A motor's rear bearing is bonded into its aluminium end wall. Should the bond let go, something must still stop the bearing from moving forward under 54 N of thrust. That is this part.

Datum: shaft axis and the bearing's front face, which is flush with the wall round it. The bearing is 19 mm outside; only its outer ring, beyond 16 mm diameter, may be touched. The wall has two M2 threads, 12 mm from the axis, opposite each other. Turned 45° from one of them, 13.1 mm out, sits an earth screw with a 4.8 mm washer that must stay clear. The recess round all this is 31 mm across, and cast resin begins 3.6 mm in front of the datum, screw heads included.

It is dry in there, at 90 °C. Quantity: 20,000 a year.

A flat plate does this, so it is pierced and blanked in one stroke from 1 mm DC01, then tumbled and zinc plated.

The 16.4 mm bore leaves a band 1.3 mm wide on the outer ring and stays off everything that turns. Two ears reach out to the screws, with 2.3 mm holes. The bearing's stiff ring presses hardest near the screws, so each holds 27 N, at most 3.8 mm away; across the hole 6.4 mm of plate remains, so bending stays below 100 MPa, which mild steel bears.

Between the ears the outline narrows to a 20 mm waist. A full disc out to the ears would cover the earth screw; with the waist, its washer has 0.3 mm of clearance. That is tight, but the screws fix the plate's angle.

At 1 mm the plate leaves 2.6 mm in front of it for the screw heads.

The model, in OpenSCAD:

```openscad
// Bearing retainer.

$fn = 96;

M2_CLEAR = 2.3;
RETAINER_R = 12;
RETAINER_OD = 20;  // its waist passes the earth screw's washer
RETAINER_ID = 16.4;
RETAINER_T = 1;
RETAINER_EAR = 2.7;
EAR_FILLET = 2;
eps = 0.01;

// The round waist runs tangentially into an ear at each end.
module outline() {
    offset(r = EAR_FILLET) offset(delta = -EAR_FILLET)
        hull() {
            circle(d = RETAINER_OD);
            square([2 * (RETAINER_R + RETAINER_EAR), 2 * RETAINER_EAR], center = true);
        }
}

module hole(d) {
    translate([0, 0, -eps])
        cylinder(d = d, h = RETAINER_T + 2 * eps);
}

module retainer() {
    difference() {
        linear_extrude(RETAINER_T) outline();
        hole(RETAINER_ID);
        for (x = [RETAINER_R, -RETAINER_R])
            translate([x, 0, 0]) hole(M2_CLEAR);
    }
}

retainer();
```
